Gas enters an ion pump through a short passage from the inlet flange down to the chamber's top plate, and this part is that passage's wall. The top plate's opening and the flange's bore are both 146.4 mm; the flange's back face lies 48 mm above the plate and may be counterbored 12 mm deep to suit, and the nuts beneath the flange leave a clear diameter of 165 mm; a port tube of 18 mm outside diameter enters from the front, its axis 21.3 mm above the plate. The part bears 1 bar from outside and 1.8 kN of air load on the closed inlet, also at 400 °C, mustn't narrow the passage, and joins neighbours of 304L; the volume is 200 a year.

At 200 a year I roll the neck from laser-cut 3 mm sheet and weld its seam, which needs no special tool. 304L matches the flange and the plate that it is welded to.

The bore is 146.4 mm, the same as above and below, so no step narrows the gas path. The outside is then 152.4 mm, well clear of the nuts. The length is 60 mm: 48 mm in the open and 12 mm in the flange's counterbore, which centres the flange for welding.

Strength doesn't decide the wall. Air pressure gives 0.1 x 76.2/3 = 2.5 MPa around it, and the 1.8 kN on the inlet gives 1,800/1,408 = 1.3 MPa along it.

The port hole is drilled after rolling, so it stays round. It is 18.5 mm wide and centred 21.55 mm above the foot. The 18 mm tube simply lies on the bottom of the hole, and its axis is then at 21.3 mm.

CAD program (CadQuery, mm):

```python
"""Neck."""

import cadquery as cq

BOX_H = 207.8
INLET_Z = 294.8
BOSS_H = 17
TOP_Z = BOSS_H + BOX_H
TUBE_PLAY = 0.5
NECK_D = 152.4
PORT_D = 18
NECK_T = 3
NECK_SOCKET = 12
PORT_Z = INLET_Z - 48.7
PORT_HOLE_Z = PORT_Z - TOP_Z + TUBE_PLAY / 2  # the tube lies on the bottom of its hole
CF160 = dict(d=203, t=22, holes=20, hole=8.4, circle=181, start=9, recess=171.4, knife=166.1, gasket_bore=152.6)
NECK_L = INLET_Z - CF160["t"] + NECK_SOCKET - TOP_Z

port = (
    cq.Workplane("XZ", origin=(0, 0, PORT_HOLE_Z))
    .circle((PORT_D + TUBE_PLAY) / 2)
    .extrude(NECK_D)
)

result = (
    cq.Workplane("XY")
    .circle(NECK_D / 2)
    .circle(NECK_D / 2 - NECK_T)
    .extrude(NECK_L)
    .cut(port)
)
```
